Needed: the rear half of a toy robot's right upper arm, from shoulder to elbow. Measure x outward from the toy's middle and z from the shoulder axis.

- Shoulder: the body has a 12.3 mm bore through a wall from x = 52.4 to 54, and through a rib from x = 49 to 50 behind it. Webs 8.7 mm above and below the axis join the two. The body's halves close round the arm, which must turn freely there.
- Drive: a sleeve of 7 mm passes through the shoulder. It ends in a 16 mm square flange, 1.6 mm thick, at x = 58 to 59.6, which turns the arm and needs 1 mm of travel inward. A toothed hub beyond it ends at x = 68.
- Elbow: the forearm hangs at x = 85. Its top wall, from z = -22.2 to -23.8, has an 11.2 mm square hole, and it must not turn. Its gate leaves a scar on top, at x = 93 on the parting.
- Front half: 5.2 mm screw bosses for 2.6 mm screws. The one at x = 67, z = 15 ends 7 mm in front of the parting, the one at x = 80, z = -10.5 ends 1.2 mm behind it. A lip reaches 1 mm behind the parting, 0.82 to 1.58 mm under the skin.
- Load: 67 N sideways at the arm's end, 97 mm below the axis.
- 100,000 a year.

The 67 N pull decides this part: 67 N x 97 mm is 6.5 N m at the shoulder. The journal is 12 mm outside and 7.25 mm inside, so with both halves it has a section modulus of 147 mm³ and sees about 44 MPa. ABS is near its yield there, so a pull test must confirm it. To spread the load, the 1.6 mm wall is padded to 2.4 mm behind the journal, the root is rounded, and two ribs run outward from the pad.

Those ribs stand 16.3 mm apart and do a second job: the square drive flange slides between them and turns the arm. A further rib stops 0.3 mm short of the hub.

Half of a 16 mm flange, 1.7 mm thick, keeps the journal in the body. At the elbow half of a square spigot with a 14 mm flange holds the forearm and stops it turning. ABS is injection moulded here, with screw wells open to the back and a rebate and keepers for the front half's lip.

CAD program (FreeCAD, mm):

```python
"""Right arm rear. It is drawn with x outward, as in the brief; the last step mirrors it, so that the part lies at -x.
z = 0 is the shoulder axis, y = 0 the parting, and +y the back."""

import math
import FreeCAD as App
import Part
from FreeCAD import Vector

WALL = 1.6
DRAFT = 1
SHOULDER_X = 54
ARM_X = SHOULDER_X + 0.4
ARMOUR = [(52, -21, 20.5, 19.5), (55.5, -24.6, 24.5, 22), (60, -27, 28.3, 23.3), (68, -27, 29.8, 23.6), (77, -24.5, 28.6, 22.3), (86, -19, 23, 17.5)]
ARMOUR_FACE_X, ARMOUR_SLANT, ARMOUR_CROWN = 72.8, 18, 160
ARMOUR_CREST = dict(z=15, x=68, r=20, half=11)
ARMOUR_HEEL = dict(rise=1.5, inset=1.3, bottom=-28, rear=-13)  # a pad under the armour, and where it ends
FOREARM_X, ELBOW_Z, TUBE_R, TUBE_BEND = 85, -22, 10, 20
FOREARM_GATE_X = 8
FOREARM_TOP, ELBOW_NECK, ELBOW_FLANGE = ELBOW_Z - 0.2, 5.5, 7  # half widths of the square neck and its flange
JOURNAL_D, JOURNAL_X, FLANGE_D, FLANGE_X = 12, 48, 16, (50.4, 52.1)
FLANGE_CHAMFER = 0.4
ARM_PAD, ARM_RIB_Z, ARM_RIB_T = 0.8, 8.15, 1.2
SEAM_SKIN, SEAM_H, SEAM_GAP = 0.82, 1, 0.05  # how far under the skin the lip begins
ARM_KEEPERS = [(68, 33), (56, -17), (91, -11)]
BOSS_D, CLEAR_D, WELL_D, SPIGOT = 5.2, 2.9, 5.5, 1.2  # for 2.6 mm tapping screws
ARM_SCREWS = [(67, 15, -7), (80, -10.5, SPIGOT)]
SHUT_OFF = 3
CROSS_X = 0.8
CROSS_L = 66
SLEEVE_D = 7
HUB_END = CROSS_X + CROSS_L + 1.2

X_AXIS, Y_AXIS, Z_AXIS = Vector(1, 0, 0), Vector(0, 1, 0), Vector(0, 0, 1)


def tan(degrees):
    return math.tan(math.radians(degrees))


def placed(shape, position, turn):
    """A shape turned about y and then moved."""
    return shape.transformed(App.Placement(position, App.Rotation(Y_AXIS, turn)).toMatrix())


def block(x0, x1, z0, z1, y0, y1, draft=DRAFT):
    """A block that has these sizes at y0 and narrows by its draft toward y1."""
    less = abs(y1 - y0) * tan(draft)
    ends = []
    for y, d in ((y0, 0), (y1, less)):
        corners = [Vector(x0 + d, y, z0 + d), Vector(x1 - d, y, z0 + d), Vector(x1 - d, y, z1 - d), Vector(x0 + d, y, z1 - d)]
        ends.append(Part.makePolygon(corners + corners[:1]))
    return Part.makeLoft(ends, True, True)


def post(x, z, y0, y1, d, draft=0.0):
    """A round post or hole along y, d across at y0 and growing by its draft toward y1."""
    length = abs(y1 - y0)
    if draft:
        solid = Part.makeCone(d / 2, d / 2 + length * tan(draft), length)
    else:
        solid = Part.makeCylinder(d / 2, length)
    x_dir, z_dir = Vector(0.6, 0, 0.8), Vector(0, 1 if y1 > y0 else -1, 0)
    solid.Placement = App.Placement(Vector(x, y0, z), App.Rotation(x_dir, z_dir.cross(x_dir), z_dir, "ZXY"))
    return solid


def curve(points, grow):
    """Points along the smooth curve through (radius, height) points, moved outward by grow."""
    line = Part.BSplineCurve()
    line.interpolate([Vector(r, h, 0) for r, h in points])
    length = line.length()
    places = []
    for i in range(121):
        place, way = line.getD1(line.parameterAtDistance(length * i / 120, line.FirstParameter))
        way.normalize()
        places.append(place + way.cross(Z_AXIS) * grow)
    return places


def radius_at(points, height):
    i = min(max(sum(1 for p in points if p.y <= height), 1), len(points) - 1)
    a, b = points[i - 1], points[i]
    return a.x + (b.x - a.x) * (height - a.y) / (b.y - a.y)


def girth(x, left, right, depth, full, lean=2):
    """Half a section across the shoulder line, running a little past the parting and leaning in from it for draft."""
    middle = (left + right) / 2
    count = 14
    points = []
    for i in range(count + 1):
        angle = math.radians(-8 + 196 * i / count)
        c, s = math.cos(angle), math.sin(angle)
        r = (abs(c) ** full + abs(s) ** full) ** (-1 / full)
        points.append(Vector(x, depth * r * s, middle + (right - middle - tan(lean) * depth * r * s) * r * c))
    line = Part.BSplineCurve()
    line.interpolate(Points=points, Parameters=[float(i) for i in range(count + 1)])
    return Part.Wire([line.toShape(), Part.LineSegment(points[-1], points[0]).toShape()])


def trunk(rows, grow, full, count=13):
    """Half of a smooth body lofted through rows of (height, left, right, depth), its skin moved outward by grow."""
    lefts, rights, depths = [curve([(abs(row[k]), row[0]) for row in rows], grow) for k in (1, 2, 3)]
    heights = [rights[round(i * 120 / (count - 1))].y for i in range(count)]
    sections = [girth(h, -radius_at(lefts, h), radius_at(rights, h), radius_at(depths, h), full) for h in heights]
    body = Part.makeLoft(sections, True, False, False, 8)
    return body.common(Part.makeBox(400, 100, 600, Vector(-200, 0, -300)))


def turned(profile):
    """Half a body of revolution about x, from its outline in the parting plane."""
    if not isinstance(profile, Part.Face):
        points = [Vector(x, 0, z) for x, z in profile]
        profile = Part.Face(Part.makePolygon(points + points[:1]))
    return profile.revolve(Vector(0, 0, 0), X_AXIS, -180)


def bosses(screws):
    """The wells that take the tips of the screw bosses."""
    return [post(x, z, y - SPIGOT, 60, WELL_D + 2.5, 0.7) for x, z, y in screws]


def screw_holes(screws):
    """The wells' bores, clearance holes and spigot seats."""
    tools = []
    for x, z, y in screws:
        tools += [post(x, z, y + WALL, 60, WELL_D, 0.7),
                  post(x, z, y - 1, y + WALL + 1, CLEAR_D),
                  post(x, z, y, y - 2, BOSS_D + 0.15, 5)]
    return tools


def on_parting(room):
    """Where a room lies open."""
    return max([f for f in room.Faces if abs(f.CenterOfMass.y) < 1e-4], key=lambda f: f.Area)


def boxed(solids, gap):
    boxes = []
    for solid in solids:
        box = solid.optimalBoundingBox()
        boxes.append(Part.makeBox(box.XLength + 2 * gap, box.YLength + 2 * gap, box.ZLength + 2 * gap,
                                  Vector(box.XMin - gap, box.YMin - gap, box.ZMin - gap)))
    return boxes


def keeper(rim, inside, x, z):
    """A rib on the rear wall, notched for the lip, that reaches past the parting."""
    outline = rim.OuterWire
    place = outline.distToShape(Part.Vertex(Vector(x, 0, z)))[1][0][0]
    spot = Part.Vertex(place)
    edge = min(outline.Edges, key=lambda e: e.distToShape(spot)[0])
    out = edge.tangentAt(edge.Curve.parameter(place)).cross(Y_AXIS)
    if rim.distToShape(Part.Vertex(place + out * 0.3))[0] < 1e-6:
        out = out * -1
    turn = -math.degrees(math.atan2(out.z, out.x))
    rib = placed(block(-2.2, 0.5, -0.5, 0.5, -1.5, 25, -0.6), place, turn)
    root = rib.common(inside)
    tooth = placed(block(-2.2, 0.5, -0.5, 0.5, -1.5, 0, -0.6), place, turn)
    notch = placed(block(-0.04, 3, -2, 2, SEAM_H + 2 * SEAM_GAP + 0.1, -2, -3), place, turn)
    return root.fuse(tooth).removeSplitter().cut(notch)


def drum(grow):
    return trunk(ARMOUR, grow, 2.1, count=9)


def armour_bounds(grow):
    """Between the joint face and the slanted, crowned outer face."""
    crown = Part.makeCylinder(ARMOUR_CROWN + grow, 140)
    crown.Placement = (App.Placement(Vector(ARMOUR_FACE_X, 0, 0), App.Rotation(Y_AXIS, ARMOUR_SLANT))
                       * App.Placement(Vector(-ARMOUR_CROWN, 0, -70), App.Rotation(Z_AXIS, 180)))
    return crown.common(block(ARM_X - grow, 120, -50, 50, 0, 40, 0.75))


def armour_crest(grow):
    x, r, wide = ARMOUR_CREST["x"], ARMOUR_CREST["r"] + grow, ARMOUR_CREST["half"] + grow
    foot = r - 9 - grow
    start, end = Vector(x - wide, 0, foot), Vector(x + wide, 0, foot)
    arc = Part.Arc(start, Vector(x, 0, r), end).toShape()
    sides = Part.makePolygon([end, Vector(x + wide + 1, 0, 0), Vector(x - wide - 1, 0, 0), start])
    crest = turned(Part.Face(Part.Wire([arc] + sides.Edges)))
    return placed(crest, Vector(0, 0, ARMOUR_CREST["z"]), 0)


def arm_tube(grow):
    bend, down = Vector(FOREARM_X - TUBE_BEND, 0, ELBOW_Z), Vector(0, -1, 0)
    centre = Vector(FOREARM_X, 0, ELBOW_Z)
    mouth = Part.Face(Part.Wire([Part.makeCircle(TUBE_R + grow, centre)]))
    mouth.rotate(centre, Z_AXIS, -90)
    mouth.rotate(bend, down, -5)
    return mouth.revolve(bend, down, 87).common(block(50, 110, ELBOW_Z - grow, 30, 0, 20))


def arm_collar(grow):
    rim = [(-4, 0), (-4, 17 + grow), (4.3 + grow / 2, 12.4 + grow), (5 + grow, 0)]
    return placed(turned(rim), Vector(ARMOUR_FACE_X - 1.6, 0, -4.6), ARMOUR_SLANT + 4)


def upper_arm_skin():
    skin = drum(0).common(armour_bounds(0))
    crown = [f for f in skin.Faces if isinstance(f.Surface, Part.Cylinder)][0]
    skin = skin.makeFillet(1.5, [e for e in crown.Edges if e.CenterOfMass.y > 1])
    skin = skin.fuse(armour_crest(0).common(armour_bounds(-2)))
    heel = block(50, 70, ARMOUR_HEEL["bottom"], ARMOUR_HEEL["rear"], 0, 30, 3)
    skin = skin.fuse(drum(ARMOUR_HEEL["rise"]).common(armour_bounds(-ARMOUR_HEEL["inset"])).common(heel))
    skin = skin.fuse(arm_collar(0))
    skin = skin.fuse(arm_tube(0))
    return skin.removeSplitter()


def upper_arm_openings():
    """The bore for the clutch slider's sleeve, that of the elbow, and room for the scar of the forearm's gate."""
    inside, gate_x = ELBOW_NECK - WALL, FOREARM_X + FOREARM_GATE_X
    r = (SLEEVE_D + 0.25) / 2
    return [turned([(JOURNAL_X - 1, 0), (ARM_X + 3, 0), (ARM_X + 3, r), (JOURNAL_X - 1, r)]),
            block(FOREARM_X - inside, FOREARM_X + inside, ELBOW_Z - 6, ELBOW_Z + 3, 0, inside, SHUT_OFF),
            block(gate_x - 1.6, gate_x + 1.6, ELBOW_Z - 0.5, ELBOW_Z + 0.5, 0, 1.8, SHUT_OFF)]


def upper_arm_room(wall):
    room = drum(-wall).fuse(armour_crest(-wall))
    room = room.common(armour_bounds(-wall))
    room = room.fuse(arm_collar(-wall))
    room = room.fuse(arm_tube(-wall))
    return room.removeSplitter()


def arm_fittings():
    """Screw bosses, the pad and the two ribs behind the journal, and a rib that stops the end of the clutch hub."""
    near, far, rib_end = ARM_RIB_Z, ARM_RIB_Z + ARM_RIB_T, ARM_SCREWS[1][0] + 2
    return [*bosses(ARM_SCREWS),
            block(ARM_X, rib_end, near, far, 0, 30, -0.55),
            block(ARM_X, rib_end, -far, -near, 0, 30, -0.55),
            block(ARM_X, ARM_X + WALL + ARM_PAD, -near - 0.5, near + 0.5, 0, 30, -0.6),
            block(HUB_END + 0.3, FOREARM_X + 1, -0.5, 0.5, 0, 30, -0.55)]


def journal():
    """The arm's pivot, with a chamfered flange."""
    r, rim, (x0, x1) = JOURNAL_D / 2, FLANGE_D / 2, FLANGE_X
    pivot = turned([(JOURNAL_X, 0), (ARM_X + 1, 0), (ARM_X + 1, r), (JOURNAL_X, r)])
    flange = turned([(x0 - 1, 0), (x1 + 1, 0), (x1 + 1, rim - FLANGE_CHAMFER - 1), (x1 - FLANGE_CHAMFER, rim), (x0 - 1, rim)])
    return [pivot, flange.common(block(x0, x1, -20, 20, 0, 10, 0.6))]


def upper_arm():
    flange_top = FOREARM_TOP - WALL - 0.15
    arm = upper_arm_skin()
    for solid in journal():
        arm = arm.fuse(solid)
    arm = arm.fuse(block(FOREARM_X - ELBOW_NECK, FOREARM_X + ELBOW_NECK, flange_top - 1, ELBOW_Z + 1, 0, ELBOW_NECK, SHUT_OFF))
    arm = arm.fuse(block(FOREARM_X - ELBOW_FLANGE, FOREARM_X + ELBOW_FLANGE, flange_top - 1.8, flange_top, 0, ELBOW_FLANGE))

    # the first well runs on past the parting, so it is added whole once the room is cut
    room, inside = upper_arm_room(WALL), upper_arm_room(SEAM_SKIN)
    fittings = arm_fittings()
    arm = arm.cut(room.cut(fittings[1:]))
    x, z, y = ARM_SCREWS[0]
    reach = inside.fuse(Part.makeBox(12, 15, 12, Vector(x - 6, -10, z - 6)))
    arm = arm.fuse(fittings[0].common(reach))
    arm = arm.cut(upper_arm_openings() + screw_holes(ARM_SCREWS))

    # the rebate stops short of the ribs and openings in breaks
    breaks = fittings + [block(FOREARM_X - 12, FOREARM_X + 12, ELBOW_Z - 1, ELBOW_Z + 1.8, 0, 2)]
    rebate = on_parting(upper_arm_room(SEAM_SKIN - SEAM_GAP)).extrude(Vector(0, SEAM_H + 2 * SEAM_GAP, 0))
    arm = arm.cut(rebate.cut(boxed(breaks, 0.3)))
    rim = on_parting(room)
    for x, z in ARM_KEEPERS:
        arm = arm.fuse(keeper(rim, inside, x, z))
    return arm.removeSplitter()


result = upper_arm().mirror(Vector(0, 0, 0), X_AXIS)
Part.show(result)
```
